A subsea manipulator needs a hollow link between its shoulder and elbow knuckles. Measure from the lower end face, along the link's axis.

- Lower knuckle: neck 92 mm across, with a 20 mm spigot: pilot 85.56 mm, thread M85 × 1 from 8 to 13.5 mm, then an 82.96 mm land with an O-ring.
- Upper knuckle: neck 82 mm across, its face at 179 mm. The spigot has the same lengths, with pilot 75.56 mm, M75 × 1 and a 72.96 mm land.
- Each spigot has two 4 mm locking holes, 2 mm deep, 3.6 mm from its face, at 190° and 350°. Its thread is timed: drawn tight, the holes stand at these angles and the bends of the two knuckles lie parallel.
- Outside flush with both necks; wires pass through the middle.
- Air inside, sea outside: 45 bar, proof 68 bar.
- Bending up to 200 N m, twist up to 120 N m.
- 100 a year.

Pressure governs. Bending at 200 N m gives only about 18 MPa, but a thin tube can buckle inward. I taper the outside from 92 to 82 mm and let the bore follow it, which leaves a 2.4 mm wall, or about 2.1 mm under two shallow milled panels. The short-tube formula, with 139 mm between the sockets, puts collapse near 110 bar against the 68 bar proof.

The shape is round, so it is turned from 7075-T6, one socket in each chucking, then hard anodised. Each socket steps down inward from pilot to thread to seal land. The O-ring therefore passes the thread without touching it.

Twist could unscrew the joints, so two M4 set screws at each end drop into the spigot's holes. For that, each socket's thread must start at a set angle to its M4 holes, or they miss the spigot's when the joint is tight. The model draws the threads plain, so the drawing has to give that angle. At the smaller end 120 N m puts 120 / 0.0378 / 2 = 1.6 kN on each, or 200 MPa on the wall of a 4 × 2 mm hole.

The model, in OpenSCAD:

```openscad
// Tube.

$fn = 96;
TURNED_FN = 360;
eps = 0.01;

SHOULDER_L = 55;
HEAD_L = 58;
UPPER_ARM = 292;
TUBE_L = UPPER_ARM - SHOULDER_L - HEAD_L;
TUBE_END = 8;
TUBE_WALL = 2.4;
PANEL_DEPTH = 0.25;
PANEL_RIB = 4;
PANEL_R = 4;
TUBE_BAND = 17;

// Outer radii of the two diameters of housing
LARGE = 46;
SMALL = 41;

function spigot_r(r) = r - 3.2;
function spigot_thread_r(r) = r - 3.5;
function spigot_land_r(r) = r - 4.5;

SPIGOT_L = 20;
SPIGOT_THREAD = [8, 13.5];
LOCK_Z = 3.6;
LOCK_L = 5;
LOCK_D = 4;
LOCK_ANGLES = [190, 350];
RIM_CHAMFER = 0.4;
LEAD_CHAMFER = 0.6;

function reversed(points) = [for (i = [len(points) - 1 : -1 : 0]) points[i]];

// A section of [radius, z] corners, revolved about z.
module turned(corners) {
    rotate_extrude($fn = TURNED_FN) polygon(corners);
}

// The two panels of a taper, seen square to their ribs.
module panel_outline(low, high) {
    for (side = [-1, 1])
        translate([side * (LARGE + PANEL_RIB / 2), (low + high) / 2])
            offset(r = PANEL_R) offset(delta = -PANEL_R)
                square([2 * LARGE, high - low], center = true);
}

function tube_skin(z) = LARGE - (LARGE - SMALL) * (z - TUBE_END) / (TUBE_L - 2 * TUBE_END);

// What is milled off a taper between two heights.
module panels(low, high) {
    intersection() {
        turned([
            [tube_skin(low - 1) - PANEL_DEPTH, low - 1],
            [tube_skin(low - 1) + 1, low - 1],
            [tube_skin(high + 1) + 1, high + 1],
            [tube_skin(high + 1) - PANEL_DEPTH, high + 1]
        ]);
        rotate([90, 0, 0])
            linear_extrude(height = 2 * (LARGE + 2), center = true)
                panel_outline(low, high);
    }
}

// What the tube offers a spigot, from its end: pilot, thread, relief and seal land.
function socket_section(r) =
    let (start = SPIGOT_THREAD[0], end = SPIGOT_THREAD[1], relief = spigot_thread_r(r) + 0.2)
    [
        [spigot_r(r) + LEAD_CHAMFER, 0],
        [spigot_r(r), LEAD_CHAMFER],
        [spigot_r(r), start - 1],
        [spigot_thread_r(r), start - 0.7],
        [spigot_thread_r(r), end],
        [relief, end],
        [relief, end + 1.5],
        [spigot_land_r(r) + 0.4, end + 1.5],
        [spigot_land_r(r), end + 2.3],
        [spigot_land_r(r), SPIGOT_L]
    ];

// The bore between the two sockets.
function tube_waist() =
    let (
        wide = spigot_land_r(LARGE) + 0.7,
        top = TUBE_L - SPIGOT_L - 7,
        level = TUBE_END + (LARGE - TUBE_WALL - wide) / (tube_skin(0) - tube_skin(1))
    )
    [
        [wide, SPIGOT_L + 3],
        [wide, round(level)],
        [round(10 * (tube_skin(top) - TUBE_WALL)) / 10, top]
    ];

function tube_section() = concat(
    [
        [LARGE - RIM_CHAMFER, 0],
        [LARGE, RIM_CHAMFER],
        [LARGE, TUBE_END],
        [SMALL, TUBE_L - TUBE_END],
        [SMALL, TUBE_L - RIM_CHAMFER],
        [SMALL - RIM_CHAMFER, TUBE_L]
    ],
    [for (p = socket_section(SMALL)) [p[0], TUBE_L - p[1]]],
    reversed(tube_waist()),
    reversed(socket_section(LARGE))
);

// Radial holes for the lock screws of one end.
module locks(r, z) {
    for (a = LOCK_ANGLES)
        rotate([0, 0, a])
            translate([r - LOCK_L, 0, z])
                rotate([0, 90, 0])
                    cylinder(d = LOCK_D, h = LOCK_L + eps);
}

difference() {
    turned(tube_section());
    panels(TUBE_BAND, TUBE_L - TUBE_BAND);
    locks(LARGE, LOCK_Z);
    locks(SMALL, TUBE_L - LOCK_Z);
}
```
